The front legs of a 7.8 kg survey drone must soften a touch-down at 1 m/s. They hang from a flat pad under the body, 60 mm across the aircraft, 54 mm along it and 110 mm above the ground. The pad has four M4 threads, 40 mm apart across and 22 along, centred on it. If one foot lands first, it takes 220 N upward. The feet should stand at least 400 mm apart, and the space from 100 mm behind the pad's centre belongs to a hanging sensor ball. Grass, mud and rain are normal. 100 aircraft are built a year.

A leg that bends needs no damper or joint, so both legs and the middle are one sprung strip. It is cut by laser from 4 mm sheet, and each leg is rolled to a 225 mm radius. The feet touch down 442 mm apart and 32 mm ahead of the pad's centre, away from the ball.

The width follows the bending moment: 54 mm at the pad, 32 at a knee 30 per cent down the leg, 18 at the foot. The knee is the worst place: 220 N × 124 mm on a section of 85 mm³ gives 320 MPa. That would bend 6061-T6 for good; 7075-T6 yields well above it.

Cut edges start cracks in a spring, so those of the legs are rounded to 0.5 mm. Anodising protects it from wet ground. Four 4.5 mm holes take the screws.

The model, in CadQuery:

```python
"""Landing bow.

x runs to the left, y aft, z up. The origin lies under the pad's centre, on the underside of the flat middle: 4 mm below the pad, 106 above the ground.
"""

import math
import cadquery as cq

BOW_Z, BOW_T, BOW_FLAT, BOW_R, BOW_WIDE, FOOT_WIDE, BOW_SWEEP = 110, 4, 30, 225, 54, 18, 32
BOW_KNEE, KNEE_WIDE = 0.3, 32  # above this share of its length a leg widens toward the screws
BOW_SCREWS, BOW_EDGE_R = (40, 22), 0.5  # its cut edges are rounded
M4_CLEAR = 4.5


def sin(degrees):
    return math.sin(math.radians(degrees))


def cos(degrees):
    return math.cos(math.radians(degrees))


def steps(first, last, count):
    return [first + (last - first) * k / count for k in range(count + 1)]


BOW_ANGLE, FOOT_R = math.degrees(math.acos(1 - (BOW_Z - BOW_T) / BOW_R)), 5


def bow_edges(share):
    """Front and back edge of a leg, from its root (0) to its foot (1)."""
    wide = KNEE_WIDE + max((BOW_WIDE - KNEE_WIDE) * (BOW_KNEE - share) / BOW_KNEE, (FOOT_WIDE - KNEE_WIDE) * (share - BOW_KNEE) / (1 - BOW_KNEE))
    return [-BOW_SWEEP * share + s * wide / 2 for s in (-1, 1)]


def section(share):
    angle, (front, back) = BOW_ANGLE * share, bow_edges(share)
    corners = ((BOW_R - 2, front), (BOW_R - 2, back), (BOW_R + BOW_T + 2, back), (BOW_R + BOW_T + 2, front))
    return cq.Wire.makePolygon([cq.Vector(BOW_FLAT + r * sin(angle), y, r * cos(angle) - BOW_R) for r, y in corners], close=True)


upper, lower = [
    cq.Solid.makeLoft([section(share) for share in steps(*ends, 6)])
    for ends in ((0, BOW_KNEE), (BOW_KNEE, 1))
]
axis = cq.Workplane("XZ", origin=(BOW_FLAT, 0, -BOW_R))
bow = (
    cq.Workplane(obj=upper)
    .union(cq.Workplane(obj=lower))
    .intersect(axis.circle(BOW_R + BOW_T).extrude(99, both=True))
    .cut(axis.circle(BOW_R).extrude(99, both=True))
)
bow = bow.edges().filter(lambda edge: edge.Length() < BOW_T + 1 and edge.Center().x > BOW_R / 2).fillet(FOOT_R)
top_and_underside = bow.faces().sort(lambda face: face.Area())[-2:]
bow = top_and_underside.edges().filter(lambda edge: edge.Center().x > BOW_FLAT + 1).fillet(BOW_EDGE_R)

flat = cq.Solid.extrudeLinear(bow.faces("<X").val(), cq.Vector(-BOW_FLAT, 0, 0))
bow = bow.union(cq.Workplane(obj=flat)).mirror("YZ", union=True)
bow = bow.cut(cq.Workplane("XY").rarray(*BOW_SCREWS, 2, 2).circle(M4_CLEAR / 2).extrude(BOW_T))

result = bow
```
